- Fixed cam of a right hip joint: a spring pushes a roller on it, and its shape turns that force into help for the leg.
- Datum: hip axis, Z outward; angles anticlockwise seen from outside, roller resting at 90°.
- Roller: 19 mm across, 6 wide, centred on z 5. Centre 24.5 mm from the axis at rest and through 105° anticlockwise; it must rise 13 mm over 65° clockwise.
- Radial spring force: 178 N at rest, 362 N at full lift. Side push must stay under half of it.
- Holds two 12 × 21 × 5 mm bearings, 6 mm apart, the outer one ending at z 5.5; a 14 mm shaft collar passes out.
- Plastic bracket, from z 3 inward: socket for a 24.4 mm hub with a 3 mm wide key to radius 14.5 at 290°. M4 screws from behind at radius 19, at 242° and 338°.
- A flange turns above at z 7.5.
- Greased, not sealed. 3,000 a year.

Sintered steel gives the curved outline, key and screw ears straight from the die, and once hardened it is fit to roll on. Only the bearing bore is ground.

The rise is a spiral of constant pressure angle, eased in over the first 10°. Its slope is ln(37.5/24.5) / 1.047 = 0.41, so the side push is 41% of the spring force. The rise runs on to 70°, so the roller never reaches its end.

Both bearings share one 20.99 mm bore, which keeps them in line and out of the plastic. A 1.5 mm lip, open to 19 mm, is the shoulder for the outer one and lets the collar through. The hub's wall is 1.7 mm, backed by the bracket's socket.

The cam plate is 4 mm thick and tops out at z 7, half a millimetre under the flange. Its two ears carry the M4 threads. At the end of forward travel the roller still clears the nearer ear by 4 mm.

The part in OpenSCAD (millimetres):

```openscad
// Right cam.

$fn = 96;

eps = 0.01;

LEAD_IN = 0.3;
HIP_EXTENSION = 65;
M4 = 4;
ROLLER_REST = 24.5;
LIFT = 13;
CAM_BLEND = 10;
CAM_Z = 3;
CAM_T = 4;
CAM_TOP = CAM_Z + CAM_T;
CAM_HUB_D = 24.4;
CAM_LIP_D = 19;
CAM_LIP_T = 1.5;
CAM_SCREW_R = 19;
CAM_SCREW_ANGLES = [202, 298];
CAM_EAR_R = 4.5;
CAM_KEY_W = 3;
CAM_KEY_R = 14.5;
CAM_KEY_ANGLE = (CAM_SCREW_ANGLES[0] + CAM_SCREW_ANGLES[1]) / 2;
CAM_END = HIP_EXTENSION + 5;  // the rise runs on past the hip's stop
CAM_BACK = 180;
CAM_CORNER_R = 1;
BEARING_D = 21;
BEARING_W = 5;
BEARING_GAP = 6;
BEARING_PRESS = 0.01;
BEARING_TOP = CAM_TOP - CAM_LIP_T;
BEARING_LOW = BEARING_TOP - 2 * BEARING_W - BEARING_GAP;
ROLLER_D = 19;
CAM_BORE = BEARING_D - BEARING_PRESS;

ARC_STEPS = 32;

function polar(r, angle) = r * [cos(angle), sin(angle)];

// Points of the arc from a through b to c, without c itself.
function arc(a, b, c) =
    let (u = b - a, v = c - b, w = c - a,
         turn = atan2(u.x * v.y - u.y * v.x, u * v),
         heading = atan2(w.y, w.x) - turn)
    [for (k = [0 : ARC_STEPS - 1])
        let (part = turn * k / ARC_STEPS)
        a + polar(norm(w) * sin(part) / sin(turn), heading + part)];

// The outline of the cam's hub, with the key that takes the cam's torque off its screws.
module cam_hub() {
    r = CAM_CORNER_R / 2;
    offset(r = -r) offset(delta = r) {
        circle(d = CAM_HUB_D);
        rotate(CAM_KEY_ANGLE)
            offset(r = r) offset(delta = -r)
                translate([0, -CAM_KEY_W / 2])
                    square([CAM_KEY_R, CAM_KEY_W]);
    }
}

// The roller's place on the cam after angle of extension: a spiral of constant pressure angle, eased in.
function roller_centre(angle) =
    let (eased = angle < CAM_BLEND ? pow(angle, 2) / (2 * CAM_BLEND) : angle - CAM_BLEND / 2)
    polar(ROLLER_REST * exp(ln(1 + LIFT / ROLLER_REST) * eased / (HIP_EXTENSION - CAM_BLEND / 2)), 90 + angle);

function cam_point(angle) =
    let (step = roller_centre(angle + 0.01) - roller_centre(angle),
         way = step / norm(step))
    roller_centre(angle) + [-way.y, way.x] * ROLLER_D / 2;

// Low dwell, rise, and two ears for the screws. The roller rests on +Y.
module cam_outline() {
    base = ROLLER_REST - ROLLER_D / 2;
    steps = [for (k = [0 : 4]) cam_point(CAM_BLEND + (CAM_END - CAM_BLEND) * k / 4)];
    offset(r = -CAM_CORNER_R) offset(delta = CAM_CORNER_R) {
        offset(r = CAM_CORNER_R) offset(delta = -CAM_CORNER_R) {
            polygon(concat(
                arc([0, base], cam_point(CAM_BLEND / 2), steps[0]),
                arc(steps[0], steps[1], steps[2]),
                arc(steps[2], steps[3], steps[4]),
                [steps[4], polar(CAM_HUB_D / 2, CAM_BACK), [0, 0]]
            ));
            circle(base);
        }
        for (angle = CAM_SCREW_ANGLES)
            hull() {
                circle(CAM_EAR_R);
                translate(polar(CAM_SCREW_R, angle)) circle(CAM_EAR_R);
            }
    }
}

module cam_bore() {
    rotate_extrude()
        polygon([
            [0, BEARING_LOW - eps],
            [CAM_BORE / 2 + LEAD_IN, BEARING_LOW - eps],
            [CAM_BORE / 2 + LEAD_IN, BEARING_LOW],
            [CAM_BORE / 2, BEARING_LOW + LEAD_IN],
            [CAM_BORE / 2, BEARING_TOP],
            [CAM_LIP_D / 2, BEARING_TOP],
            [CAM_LIP_D / 2, CAM_TOP + eps],
            [0, CAM_TOP + eps]
        ]);
}

module left_cam() {
    difference() {
        union() {
            translate([0, 0, CAM_Z])
                linear_extrude(CAM_T)
                    difference() {
                        cam_outline();
                        for (angle = CAM_SCREW_ANGLES)
                            translate(polar(CAM_SCREW_R, angle)) circle(d = M4);
                    }
            translate([0, 0, BEARING_LOW])
                linear_extrude(CAM_Z - BEARING_LOW + eps)
                    cam_hub();
        }
        cam_bore();
    }
}

mirror([1, 0, 0]) left_cam();
```
